Two of these, 10,000 a year, carry the magnets of a six-pole servo rotor and close their magnetic circuit. Each holds six flat-backed magnets 17.4 mm wide and 34.5 mm long, whose backs lie 16 mm from the axis, and fills 35 mm of a 19.97 mm shaft. A 6 mm wide key stands up to 12.5 mm from the axis and must set the magnets' angle closely, midway between two poles. Each pole sends about 0.5 mWb through the part, half to either neighbour, and the part passes on 5.8 N m at peak.

Six flats 16 mm from the axis make a hexagon 32 mm across, which is sold as drawn bar. The hub is sawn from it, faced to 35 mm and bored, and the magnet seats need no milling. Free-cutting 11SMnPb30 machines fast and carries flux well.

Each flat is 18.5 mm wide, so a 17.4 mm magnet sits fully on it. The broached keyway lies under a corner. Flux crosses from pole to pole there, but the iron is also deepest: 5.7 mm remain above the keyway, at 0.25 mWb / (35 × 5.7 mm²) = 1.25 T. The keyway is 6.04 mm wide, so the key sets the angle with little play. The 20 mm bore slides onto the shaft, with 0.5 mm chamfers at both ends to lead it on.

The model, in OpenSCAD:

```openscad
// Rotor hub. The magnets' iron: one flat for each pole.

$fn = 96;

LEAD_IN = 0.5;
KEYWAY_PLAY = 0.04;
HUB_BORE = 20;
HUB_AF = 32;
HUB_L = 35;
POLES = 6;
KEY_W = 6;
KEYWAY_TO = 12.8;

eps = 0.01;


module rotor_bore(length) {
    r = HUB_BORE / 2;
    rotate_extrude()
        polygon([
            [0, -eps],
            [r + LEAD_IN, -eps],
            [r + LEAD_IN, 0],
            [r, LEAD_IN],
            [r, length - LEAD_IN],
            [r + LEAD_IN, length],
            [r + LEAD_IN, length + eps],
            [0, length + eps]
        ]);
}


module hub() {
    key_w = KEY_W + KEYWAY_PLAY;
    difference() {
        linear_extrude(HUB_L)
            difference() {
                circle(r = HUB_AF / 2 / cos(180 / POLES), $fn = POLES);
                translate([0, -key_w / 2])
                    square([KEYWAY_TO, key_w]);
            }
        rotor_bore(HUB_L);
    }
}

hub();
```
